Floor of a spraying hexacopter's hub; ten a year. Datum: hub centre on the top face, x forward, mm.

- Arm blocks at 30°, 90° … 330°: two M3 screws each, radius 134, ±11.5 sideways (±12.5 at 150° and 210°). Each block is 32 wide and dips through the plate beyond radius 141.8.
- M3 posts: radius 138 every 60° from 0°; radius 54 at 60°, 120°, 240°, 300°.
- M3 for what hangs below: carrier x −122 and 85, y ±24 and ±44; legs x ±18, y ±84 and ±116.
- M3 for what stands above: boards (±22.5, ±22.5), (80.4, −85.2), (33.6, −112.2); boom (−82.7, −19.2), (−126, 5.8).
- Power socket 13 x 27 at (70, 0), screws y ±18.5.
- Pump lead drops at radius 82, 300°.
- Each arm pulls outward with 215 N.
- Live boards 10 mm above; spray mist.

The plate works mainly in its own plane, so a thin flat sheet is enough. Phenolic laminate, 2 mm thick, insulates under the live boards, and routing cuts every hole and edge from one side.

Six lobes, 60 mm wide, carry the arm blocks. Each has a notch 34 mm wide from radius 141, which clears the dipping block by 1 mm a side. That leaves 7 mm from screw centre to notch. With 108 N a screw, tear-out is 108 / (2 x 2 x 5.45) = 5 MPa.

The block holes are 3.1 mm because they place the arms. All other screw holes are 3.4 mm, to take up scatter. Five tapered windows save mass, and the one at 300° passes the pump lead. The sixth place, at 0°, is left whole for the power socket, whose opening has 0.2 mm of play a side.

The part in FreeCAD (millimetres):

```python
"""Lower plate. Here z = 0 is the underside; the brief's datum, the top face, is at z = 2."""

import math
import FreeCAD as App
import Part
from FreeCAD import Vector

M3_CLOSE = 3.1
M3_CLEAR = 3.4
ARM_ANGLES = range(30, 360, 60)
GAP_ANGLES = range(0, 360, 60)
PLATE_T = 2
LOBE_R, LOBE_HALF, FLAT_R, FLAT_HALF = 162, 30, 148, 38
NOTCH_HALF = 17
LOWER_NOTCH_R = 141
GAP_WINDOW = [(62, -10, 5), (95, -15, 6), (95, 15, 6), (62, 10, 5)]
SPACER_R = 138
HATCH_SPACER_R = 54
HATCH_SPACER_ANGLES = (60, 120, 240, 300)
PIN_R = 154
REAR_ARMS = (2, 3)
BLOCK_SCREWS, REAR_BLOCK_SCREWS = ([(-20, -y), (-20, y)] for y in (11.5, 12.5))  # a rear block fits no other place
BRACKET_X = 18
BRACKET_Y = (84, 116)
BRACKET_SCREWS = [(s * BRACKET_X, -y) for s in (-1, 1) for y in BRACKET_Y]
HANGER_X = (-122, 85)
HANGER_SCREWS = (24, 44)
POWER_HOLES = 45
PUMP_HOLES = 54
PUMP_BOARD_R = 114
PUMP_BOARD_ANGLE = 300
MAIN_X = 70
MAIN_BODY = (13, 27)
MAIN_EARS = 37
BOOM_ANGLE = 150
BOOM_SIDE = 58
BOOM_SCREWS = (62, 112)


def polar(r, angle, side=0):
    """The point r along a direction and side to its left."""
    a = math.radians(angle)
    return (r * math.cos(a) - side * math.sin(a), r * math.sin(a) + side * math.cos(a))


def outline(corners):
    """A face through corners (x, y, radius)."""
    points, arcs = [Vector(x, y, 0) for x, y, _ in corners], []
    for k, (point, corner) in enumerate(zip(points, corners)):
        back, on = (points[k - 1] - point).normalize(), (points[(k + 1) % len(points)] - point).normalize()
        half, radius = back.getAngle(on) / 2, corner[2]
        start = point + back * (radius / math.tan(half))
        middle = point + (back + on).normalize() * (radius / math.sin(half) - radius)
        end = point + on * (radius / math.tan(half))
        arcs.append((start, middle, end))
    edges = []
    for arc, following in zip(arcs, arcs[1:] + arcs[:1]):
        edges.append(Part.Arc(*arc).toShape())
        edges.append(Part.LineSegment(arc[2], following[0]).toShape())
    return Part.Face(Part.Wire(edges))


BLOCK_HOLES = [polar(PIN_R + u, a, v) for k, a in enumerate(ARM_ANGLES) for u, v in (REAR_BLOCK_SCREWS if k in REAR_ARMS else BLOCK_SCREWS)]
SPACER_HOLES = [polar(SPACER_R, a) for a in GAP_ANGLES]
HATCH_HOLES = [polar(HATCH_SPACER_R, a) for a in HATCH_SPACER_ANGLES]
MAIN_HOLES = [(MAIN_X, s * MAIN_EARS / 2) for s in (-1, 1)]
HANGER_HOLES = [(x, s * y) for x in HANGER_X for s in (1, -1) for y in HANGER_SCREWS]
BRACKET_HOLES = [(s * x, s * y) for s in (1, -1) for x, y in BRACKET_SCREWS]
BOOM_HOLES = [polar(u, BOOM_ANGLE, BOOM_SIDE) for u in BOOM_SCREWS]
POWER_BOARD_HOLES = [(x * POWER_HOLES / 2, y * POWER_HOLES / 2) for x in (-1, 1) for y in (-1, 1)]
POST_HOLES = POWER_BOARD_HOLES + [polar(PUMP_BOARD_R, PUMP_BOARD_ANGLE, s * PUMP_HOLES / 2) for s in (-1, 1)]


def turned_to(corners, angle):
    return [(*polar(c[0], angle, c[1]), c[2]) for c in corners]


def hub_outline(notch):
    """Six lobes, each with the notch whose right half is given from the rim inward."""
    half = [(*polar(FLAT_R, -30, FLAT_HALF), 6), (LOBE_R, -LOBE_HALF, 5), (LOBE_R, -NOTCH_HALF, 2), *notch]
    lobe = half + [(u, -v, r) for u, v, r in reversed(half)]
    return outline([c for a in ARM_ANGLES for c in turned_to(lobe, a)])


def holes(places, diameter):
    return [Part.makeCylinder(diameter / 2, PLATE_T, Vector(x, y, 0)) for x, y in places]


up = Vector(0, 0, PLATE_T)
plate = hub_outline([(LOWER_NOTCH_R, -NOTCH_HALF, 2.5)]).extrude(up)

cuts = [outline(turned_to(GAP_WINDOW, a)).extrude(up) for a in GAP_ANGLES[1:]]
half_x, half_y = (MAIN_BODY[0] + 0.4) / 2, (MAIN_BODY[1] + 0.4) / 2
cuts.append(outline([(MAIN_X + i * half_x, j * half_y, 2.2) for i, j in ((-1, -1), (1, -1), (1, 1), (-1, 1))]).extrude(up))
cuts += holes(BLOCK_HOLES, M3_CLOSE)
cuts += holes(SPACER_HOLES + HATCH_HOLES + HANGER_HOLES + BRACKET_HOLES + BOOM_HOLES + POST_HOLES + MAIN_HOLES, M3_CLEAR)

result = plate.cut(cuts)
Part.show(result)
```
